- Two of these carry the toothed belt that drives a robot's elbow, one on the motor and one on the reducer, at 1:1.
- Datum on each shaft: the flange face of its motor or reducer. Round the shaft, a boss stands out of this face: 50 mm across and 2.5 mm high on the motor, 60 mm across and 6 mm high on the reducer.
- Both shafts: 14 mm diameter, 30 mm long from the datum, with a 5 mm key whose top is 9 mm from the axis.
- Belt: HTD 5M, 560 mm long, 9 mm wide; its middle runs 18 mm from the datum, at 220 mm between shafts.
- A fixed cover lies 31.8 mm from the datum. A fixed ring with a 60 mm bore surrounds the reducer's shaft up to 16 mm. From 11.5 mm up it is open towards the motor, 44 mm wide, to let the belt out.
- A fixed plate with a 50.3 mm hole surrounds the motor's shaft up to 6 mm.
- The two shafts point the same way.
- Peak torque 1.9 N m, reversing, up to 5,240 rpm. Dry and closed in.
- 800 a year.

The belt's length and the centres leave (560 − 440) / 5 = 24 teeth. On a 38.2 mm pitch circle the peak pull is 1.9 / 0.0191, about 100 N, which is light enough for 6061. 

I make one pulley for both shafts. It has 10 mm of teeth and an 8 mm hub, 42 mm across, that is also the belt's flange. The hub faces inwards on the motor and outwards on the reducer, so the belt runs between the two flanges and no loose flange is needed. Turned outwards, the hub ends 31 mm from the datum, 0.8 mm short of the cover.

The blank is turned, the tooth gaps milled and the keyway broached. Two M4 set screws, at 0 and 90°, press on the key and on the shaft, which takes up play when the drive reverses.

CAD program (FreeCAD, mm):

```python
"""Elbow pulley. z = 0 is the hub's free end, and the teeth lie above the hub.
On the motor this end is 5 mm from the datum, with z away from it; on the reducer it is 31 mm from the datum, with z towards it."""

import math
import FreeCAD as App
import Part
from FreeCAD import Vector

UP = Vector(0, 0, 1)
KEY_W = 5
KEYWAY_TOP = 9.3
GROOVE_FLARE = 7


def polar(r, angle):
    return Vector(r * math.cos(math.radians(angle)), r * math.sin(math.radians(angle)), 0)


def groove_face(r, hub_r, root, tip, depth):
    """The outline of the groove on +x."""
    def arc(centre, r, start, end):
        return [centre + polar(r, angle) for angle in (start, (start + end) / 2, end)]

    def mirrored(p):
        return Vector(p.x, -p.y, p.z)

    centre, flank = Vector(r - depth + root, 0, 0), polar(1, GROOVE_FLARE)
    beside = centre + polar(root + tip, GROOVE_FLARE + 90)
    along = beside.dot(flank)
    crest = beside + flank * (math.sqrt(along ** 2 + (r - tip) ** 2 - beside.dot(beside)) - along)
    root_arc = arc(centre, root, 180, 90 + GROOVE_FLARE)
    tip_arc = arc(crest, tip, GROOVE_FLARE - 90, math.degrees(math.atan2(crest.y, crest.x)))
    low_arc = [mirrored(p) for p in reversed(tip_arc)]
    outside = Vector(hub_r, 0, 0)
    low_root = mirrored(root_arc[-1])
    curves = [
        Part.Arc(low_root, root_arc[0], root_arc[-1]),
        Part.LineSegment(root_arc[-1], tip_arc[0]),
        Part.Arc(*tip_arc),
        Part.LineSegment(tip_arc[-1], outside),
        Part.LineSegment(outside, low_arc[0]),
        Part.Arc(*low_arc),
        Part.LineSegment(low_arc[-1], low_root),
    ]
    return Part.Face(Part.Wire([c.toShape() for c in curves]))


def pulley_profile(r, hub_r, bore, hub, end, size):
    """The turned profile with its square outer corners chamfered."""
    b = bore / 2
    points = [
        (b, size), (b + size, 0), (hub_r - size, 0), (hub_r, size),
        (hub_r, hub - size), (hub_r - size, hub), (r, hub),
        (r, end - size), (r - size, end), (b + size, end), (b, end - size),
    ]
    return Part.Face(Part.makePolygon([Vector(x, 0, z) for x, z in points + points[:1]]))


def pulley(pitch, teeth, root, tip, depth, bore, hub, width, screw, screws, keyway=0):
    """A round-toothed (HTD) pulley whose hub is the belt's flange. root and tip: the radii of a groove; screws: the angles of its set screws."""
    r = round(pitch * teeth / math.tau - {3: 0.38, 5: 0.57}[pitch], 2)
    hub_r = round(r + 2)
    end = hub + width

    wheel = pulley_profile(r, hub_r, bore, hub, end, 0.3).revolve(Vector(0, 0, 0), UP, 360)

    groove = groove_face(r, hub_r, root, tip, depth).extrude(UP * (width + 1))
    groove.translate(UP * hub)
    wheel = wheel.cut([groove.rotated(Vector(0, 0, 0), UP, 360 / teeth * k) for k in range(teeth)])

    if keyway:
        wheel = wheel.cut(Part.makeBox(keyway, KEY_W, end + 2, Vector(0, -KEY_W / 2, -1)))
    for angle in screws:
        wheel = wheel.cut(Part.makeCylinder(screw / 2, hub_r + 1, UP * (hub / 2), polar(1, angle)))
    return wheel.removeSplitter()


result = pulley(5, 24, 1.65, 0.5, 2.2, 14, 8, 10, 4, (0, 90), KEYWAY_TOP)  # HTD 5M
Part.show(result)
```
